Three small servo motors in a robot arm each drive a toothed belt. Each needs a carrier that holds it on a casting and lets a fitter set the belt's tension. 3,000 are needed a year.

- Motor: 40 mm square flange, 30 mm pilot 2.5 mm high, and two 4.5 mm holes on a diagonal, on a 46 mm circle. Its M4 screws come from behind and reach 6 mm past the flange.
- Seat on the casting: two M4 threads 26 mm apart, in a line within 12° of the belt's direction and 33 mm to one side of the motor's axis.
- The motor must shift 2 mm each way along that line.
- Belt pull: up to 150 N, 24 mm above the seat.
- The motor's heat must reach the casting.
- Room: 50 mm along that line; across it, 25 mm beyond the motor's axis and 44 mm toward the seat.

A flat plate does the whole job, because motor and seat can share one plane. It is 6 mm thick: the motor screws then get six millimetres of M4 thread, and heat has a broad path to the seat. Aluminium conducts that heat far better than steel.

The outline is 44 × 61.5 mm, just wider than the motor, and stays within the room on every side. A 30.2 mm hole clears the pilot. Two M4 threads sit on the motor's diagonal.

Two slots, 4.5 mm wide and 8.5 mm long, lie over the seat's threads and give the 2 mm of travel each way. The fitter pulls the belt tight and locks the plate with washers under the screw heads.

Outline, hole and slots are laser-cut in one pass. The threads are tapped in a jig, and tumbling takes off the burrs.

The model, in OpenSCAD:

```openscad
// Motor plate.

$fn = 96;

CLEAR = 4.5;

// The motor's pilot and its bolt circle
PILOT = 30;
BOLT_COUNT = 2;
BOLT_CIRCLE = 46;
BOLT_SIZE = 4;
BOLT_START = 45;

PLATE_T = 6;
PLATE_SLOTS = [[-13, -33], [13, -33]];
SLOT_TRAVEL = 2;  // each way, along x
CORNER_R = 3;

eps = 0.01;

module oblong(a0, a1, b0, b1, radius) {
    translate([a0 + radius, b0 + radius])
        offset(r = radius)
            square([a1 - a0 - 2 * radius, b1 - b0 - 2 * radius]);
}

module slot(d, travel) {
    hull()
        for (x = [-travel, travel])
            translate([x, 0])
                circle(d = d);
}

// A flat blank: its outline, its hole and its windows.
module flat_blank() {
    difference() {
        oblong(-22, 22, -40, 21.5, CORNER_R);
        circle(d = PILOT + 0.2);
        for (spot = PLATE_SLOTS)
            translate(spot)
                slot(CLEAR, SLOT_TRAVEL);
    }
}

difference() {
    linear_extrude(PLATE_T)
        flat_blank();

    // motor screws
    for (k = [0 : BOLT_COUNT - 1])
        rotate([0, 0, BOLT_START + 360 * k / BOLT_COUNT])
            translate([BOLT_CIRCLE / 2, 0, -eps])
                cylinder(d = BOLT_SIZE, h = PLATE_T + 2 * eps);
}
```
